Please design the upright that carries a front wheel's gearmotor on an outdoor power wheelchair. Datum: the wheel axle, at the motor's flange face.

The motor flange is 104 mm square and lies against your inboard side. Its 96 mm round spigot points outboard through the part. Four M8 threads in the flange sit at 41 mm up or down and 41 mm fore or aft of the axle. Above, the part joins the underside of a level steel plate, 57 mm over the axle, which holds the steering pivot. That plate reaches from 83 mm behind the axle to 53 mm ahead of it, and 9.5 mm outboard of the datum. The pivot pin's head, 26 mm across and 4 mm high, sits under it, straight above the axle's line and centred 14 mm inboard of the datum.

The wheel's middle is 89.5 mm outboard of the datum. It brings 1,200 N upward and 300 N sideways at the ground, 178 mm below the axle. Within 90 mm of the axle, wheel parts begin 30 mm outboard of the flange, and screw heads 8 mm high must fit before them. Keep everything within 60 mm below the axle for ground clearance. Mud and water reach it. We need 600 a year, two per chair.

The motor needs a flat face, a round opening and four holes, so this is a flat plate: S355, laser-cut, bevelled along the top, welded to the level plate, the holes then finished in a jig, as the weld pulls at the bore, and powder coated.

It is 114 mm wide, 5 mm more than the flange on each side, and runs from 53 mm below the axle to 57 above. The 96.2 mm bore locates the spigot, and 9 mm holes clear the M8 screws. The top edge is straight, bevelled on both faces, and meets the level plate over 110 mm, as that ends 4 mm short of our front edge; the lower corners have a 12 mm radius.

Thickness is 9.53 mm. At the weld the wheel puts in 1,200 x 0.085 + 300 x 0.235 = 172 N m, which is 103 MPa on 110 mm, as the weld goes through the full thickness. With a square top edge it couldn't: the plate is flush with the level plate's edge outboard, and inboard a fillet has only the 5 mm above the motor's flange, which gives a 3.5 mm throat and some 770 MPa. So the top edge has a 45 degree bevel on both faces, each 4 mm deep, with a 1.5 mm land between them. It is welded right through from both sides and ground flush inboard, for the motor's flange and the pivot pin's head. The bevels end 5 mm above the bore; a single deep one from outboard would run down to its edge. Lower down, the motor's bolted flange stiffens the plate. The weakest section above that runs through the upper screw holes, where bore and holes leave about 41 mm: 167 N m gives some 270 MPa. With 8 mm screw heads the stack is 17.5 mm, well inside the 30.

The model, in build123d:

```python
"""Knuckle plate.

X runs forward and Y up from the floor; the axle is at (320, 178). The motor's flange lies on Z = 0, and Z points outboard, as on the chair's right side.
"""

import math
from build123d import *

T10 = 9.53
CLEAR = {3: 3.4, 4: 4.5, 5: 5.5, 6: 6.6, 8: 9, 10: 11}  # clearance holes by screw size
AXLE_X = 313
AXLE_Z = 178
KINGPIN_X = AXLE_X + 7
FRONT_AXLE = (KINGPIN_X, AXLE_Z)
MOUNT_HALF = 53
MOUNT_BORE = 96.2
MOUNT_SCREW = 41
MOUNT_HOLES = [(a * MOUNT_SCREW, b * MOUNT_SCREW) for a in (1, -1) for b in (1, -1)]
KNUCKLE_TOP_Z = 235
WELD_BEVEL = 4  # at 45 degrees on both faces, for a weld right through


def moved(point, by, times=1):
    return (point[0] + times * by[0], point[1] + times * by[1])


def outline(corners):
    """A face within corners (x, y) or (x, y, radius)."""
    points, ends, edges = [Vector(c[0], c[1]) for c in corners], [], []
    for k, corner in enumerate(corners):
        here = points[k]
        back, on = (points[k - 1] - here).normalized(), (points[(k + 1) % len(points)] - here).normalized()
        if len(corner) > 2 and corner[2]:
            half = math.radians(back.get_angle(on)) / 2
            reach = corner[2] / math.tan(half)
            ends.append((here + back * reach, here + (back + on).normalized() * (corner[2] / math.sin(half) - corner[2]), here + on * reach))
        else:
            ends.append((here,))
    for k, end in enumerate(ends):
        if (end[0] - ends[k - 1][-1]).dot(points[k] - points[k - 1]) <= 0:
            raise ValueError(f"no room for the radius at {corners[k]}")
        edges += [Edge.make_line(ends[k - 1][-1], end[0]), *([Edge.make_three_point_arc(*end)] if len(end) > 1 else [])]
    face = Face(Wire(edges))
    return face if face.normal_at().Z > 0 else -face


def plate(t, corners, discs=(), holes=(), more=(), less=()):
    """A flat piece: its outline with discs (place, radius) and more outlines, less holes (place, diameter) and cut-outs."""
    with BuildPart() as part:
        with BuildSketch():
            for shape in (corners, *more):
                add(outline(shape))
            for at, r in discs:
                with Locations(at):
                    Circle(r)
            for shape in less:
                add(outline(shape), mode=Mode.SUBTRACT)
            for at, d in holes:
                with Locations(at):
                    Circle(d / 2, mode=Mode.SUBTRACT)
        extrude(amount=t)
    return part.part


def mount_holes(axle):
    return [(axle, MOUNT_BORE), *((moved(axle, at), CLEAR[8]) for at in MOUNT_HOLES)]


x, z, h = *FRONT_AXLE, MOUNT_HALF

blank = plate(T10, [(x - h - 4, z - h, 12), (x + h + 4, z - h, 12), (x + h + 4, KNUCKLE_TOP_Z), (x - h - 4, KNUCKLE_TOP_Z)], holes=mount_holes(FRONT_AXLE))

with BuildPart() as part:
    add(blank)
    chamfer(part.faces().sort_by(Axis.Y)[-1].edges().filter_by(Axis.X), WELD_BEVEL)

result = part.part
```
